The last gear stage of a drum motor is a 15-tooth spur pinion, module 2, that drives a 69-tooth internal ring at 54 mm centres, with 2,220 N at the teeth and twice that at the start. Measured from the pinion shaft's toothed end, the ring covers 1 to 25 mm; a 35 × 72 × 17 mm roller bearing starts at about 44 mm and has to be fitted over the teeth; a wheel with a 30 mm keyed bore sits at 90 to 113 mm; and a 15 × 42 × 13 mm ball bearing, behind a 7 mm spacer, ends at 133 mm. Shaft, bearings and frame together are estimated to lean 0.1 degrees at full load, the wheel is already in the frame when the shaft is pressed through it from the front, and 3,000 shafts a year run in oil, in either direction.

Because the teeth hang in front of both bearings, I cut them directly on the shaft. It is turned from 31CrMoV9 bar, hobbed to size and nitrided. Nitriding distorts little, so only the seats are ground afterwards.

Fifteen standard teeth would be undercut; a profile shift of 0.2 prevents that. The tips are then 34.8 mm across, and the 35 mm bearing just passes over them.

The neck is 25.5 mm, slightly under the 25.8 mm tooth roots, so the hob runs out freely. The tooth load is 2,220 / cos 20° = 2,360 N. At the neck's end, 31 mm from mid-face, it gives 73 N m and 45 N/mm², or 90 at the start.

Both flanks fall back by 0.1 degrees toward the bearing, 0.04 mm over the ring's width. This matches the lean, so at full load the whole width carries.

Behind a 43 mm collar the shaft steps down to 30 and 15 mm. The wheel's seat ends in a pilot 0.03 mm under 30 mm, which lets the key enter before the press fit grips.

The part in CadQuery (millimetres):

```python
"""Output pinion. The spur pinion, cut on its shaft; z = 0 is the toothed end."""

import math
import cadquery as cq

JOURNAL_FIT = 0.01
ROLLER_FIT = 0.016
END_FLOAT = 0.5  # in the roller bearing, whose rollers slide: room for the hot gearbox to grow
RELIEF_W, RELIEF_DEPTH, RELIEF_R = 2.5, 0.3, 0.5  # the undercut at each ground shoulder, after DIN 509 E
CENTRE_D, CENTRE_ANGLE = 6, 60  # shafts are turned and ground between centres
PRESSURE_ANGLE = 20
TIP_CHAMFER = 0.8
BACKLASH = 0.06  # off each tooth. In place of being quenched and ground, the teeth are hobbed to size and nitrided, which leaves them true
SECOND_MODULE = 2
SHIFT = 0.2
PINION_TEETH = 15
RING_W = 24
RING_S = 26
PINION_W, PINION_S, HOB_RUN_OUT = RING_W + 2, RING_S - 1, 18
PINION_NECK_D, PINION_NECK_R, PINION_COLLAR_D = 25.5, 2, 43
LEAD_CORRECTION = 0.1  # degrees that the overhung pinion leans under load, with its frame and bearings: both flanks fall back so much toward its bearing
WHEEL_W = 15
WHEEL_HUB_L = 8
WHEEL_BORE = 30
WHEEL_FIT = 0.02
WHEEL_PILOT_D, WHEEL_PILOT_L = WHEEL_BORE - 0.03, 6  # it centres the wheel, and lets the key enter before the seat grips
WHEEL_KEY = (8, 7, 20)
WHEEL_KEY_DEPTH = 4
KEYWAY_R = 0.5
SPACER_L = 7
GEARBOX_S = PINION_S + PINION_W + HOB_RUN_OUT
PINION_FRONT_BEARING, PINION_REAR_BEARING = (35, 72, 17), (15, 42, 13)  # ISO 15: NJ207, 6302; each takes the thrust one way
PINION_COLLAR_AT = PINION_FRONT_BEARING[2] + END_FLOAT  # so that the two bearings are never clamped against each other
PINION_REAR_BEARING_AT = 76
PINION_GROOVE_AT = PINION_REAR_BEARING_AT + PINION_REAR_BEARING[2]
WHEEL_S = GEARBOX_S + PINION_REAR_BEARING_AT - SPACER_L - WHEEL_W
WHEEL_KEY_S = WHEEL_S - WHEEL_HUB_L + 1 + WHEEL_KEY[2] / 2


def tan(degrees):
    return math.tan(math.radians(degrees))


def polar(radius, degrees):
    return radius * math.cos(math.radians(degrees)), radius * math.sin(math.radians(degrees))


def outline(*corners):
    """A closed outline, as a rule the half section (radius, z) of a round piece. A third number rounds that corner."""
    points = [corner[:2] for corner in corners]
    shape = cq.Sketch().polygon(points + points[:1])
    for u, v, radius in (corner for corner in corners if len(corner) == 3):
        shape = shape.reset().vertices(cq.selectors.NearestToPointSelector((u, v, 0))).fillet(radius)
    return shape.reset()


def relief(radius, shoulder, side):
    """The corners of an undercut, by rising z. side: -1 if the ground round lies before its shoulder, 1 if behind."""
    floor, ramp = radius - RELIEF_DEPTH, RELIEF_DEPTH / tan(15)
    return [(floor, shoulder, RELIEF_R), (floor, shoulder + side * (RELIEF_W - ramp)), (radius, shoulder + side * RELIEF_W)][::side]


def centre_hole(end, side):
    """The corners of a centre hole in the face at z = end. side: 1 if the shaft lies toward +Z from there, else -1."""
    return [(0, end + side * CENTRE_D / 2 / tan(CENTRE_ANGLE / 2)), (CENTRE_D / 2, end)][::side]


def pitch_radius(module, teeth):
    return module * teeth / 2


def tip_radius(module, teeth, shift=0):
    return pitch_radius(module, teeth) + module * (1 + shift)


def gap_outline(module, teeth, root, tip, z, shift=0, backlash=BACKLASH):
    """The gap between two involute teeth, on +X at height z. Its root lies within the base circle."""
    pitch = pitch_radius(module, teeth)
    pressure = math.radians(PRESSURE_ANGLE)
    base = pitch * math.cos(pressure)
    at_base = (math.pi / 2 + 2 * shift * tan(PRESSURE_ANGLE)) / teeth - backlash / 2 / pitch + math.tan(pressure) - pressure
    last = math.sqrt((tip / base) ** 2 - 1)
    rolls = [last * (k / 5) ** 0.75 for k in range(6)]
    flank = [(base * math.hypot(1, roll), 180 / teeth - math.degrees(at_base - roll + math.atan(roll))) for roll in rolls]
    foot = flank[0][1]
    lower, upper = ([polar(radius, side * half) for radius, half in flank] for side in (-1, 1))
    return (
        cq.Workplane("XY", origin=(0, 0, z))
        .moveTo(*polar(root, -foot))
        .lineTo(*lower[0])
        .spline(lower[1:], includeCurrent=True)
        .threePointArc((tip, 0), upper[-1])
        .spline(upper[-2::-1], includeCurrent=True)
        .lineTo(*polar(root, foot))
        .threePointArc((root, 0), polar(root, -foot))
        .close()
        .val()
    )


def tooth_gaps(module, teeth, end, shift=0, correction=0):
    """What the hob takes from a gear's blank, from before z = 0 to end. A correction widens the gaps toward end."""
    tip, start = tip_radius(module, teeth, shift), -1
    sections = [
        gap_outline(module, teeth, tip - 2.25 * module, tip + 0.1 * module, z, shift, BACKLASH + 2 * z * tan(correction))
        for z in (start, end)
    ]
    gap = cq.Solid.makeLoft(sections, True)
    return cq.Compound.makeCompound(
        [gap.moved(cq.Location((0, 0, 0), (0, 0, 1), 360 * (k + 0.5) / teeth)) for k in range(teeth)]
    )


def keyseat(key, floor, middle):
    """A closed keyway on the +X side of a shaft."""
    return (
        cq.Workplane("YZ", origin=(floor, 0, middle))
        .slot2D(key[2], key[0], 90)
        .extrude(key[1])
        .faces("<X")
        .edges()
        .fillet(KEYWAY_R)
    )


def output_pinion_blank():
    front, rear = (PINION_FRONT_BEARING[0] + ROLLER_FIT) / 2, (PINION_REAR_BEARING[0] + JOURNAL_FIT) / 2
    tip, neck, collar, seat = tip_radius(SECOND_MODULE, PINION_TEETH, SHIFT), PINION_NECK_D / 2, PINION_COLLAR_D / 2, (WHEEL_BORE + WHEEL_FIT) / 2
    journal_at, pilot = GEARBOX_S - PINION_S, WHEEL_PILOT_D / 2
    collar_at, seat_at, seat_end = journal_at + PINION_COLLAR_AT, WHEEL_S - WHEEL_HUB_L - PINION_S, WHEEL_S + WHEEL_W - 0.5 - PINION_S
    length = journal_at + PINION_GROOVE_AT
    half_section = outline(
        *centre_hole(0, 1), (tip - TIP_CHAMFER, 0), (tip, TIP_CHAMFER), (tip, PINION_W), (neck, PINION_W, PINION_NECK_R), (neck, journal_at, PINION_NECK_R),
        (front - 0.5, journal_at), (front, journal_at + 1), *relief(front, collar_at, -1), (collar, collar_at), (collar, seat_at), *relief(seat, seat_at, 1),
        (seat, seat_end - WHEEL_PILOT_L - 1), (pilot, seat_end - WHEEL_PILOT_L), (pilot, seat_end - 1), (pilot - 0.5, seat_end),
        *relief(rear, seat_end, 1), (rear, length - 1), (rear - 0.5, length), *centre_hole(length, -1))
    return cq.Workplane("XZ").placeSketch(half_section).revolve(360, (0, 0, 0), (0, 1, 0))


result = (
    output_pinion_blank()
    .cut(tooth_gaps(SECOND_MODULE, PINION_TEETH, PINION_W + PINION_NECK_R, SHIFT, LEAD_CORRECTION))
    .cut(keyseat(WHEEL_KEY, WHEEL_BORE / 2 - WHEEL_KEY_DEPTH, WHEEL_KEY_S - PINION_S))
)
```
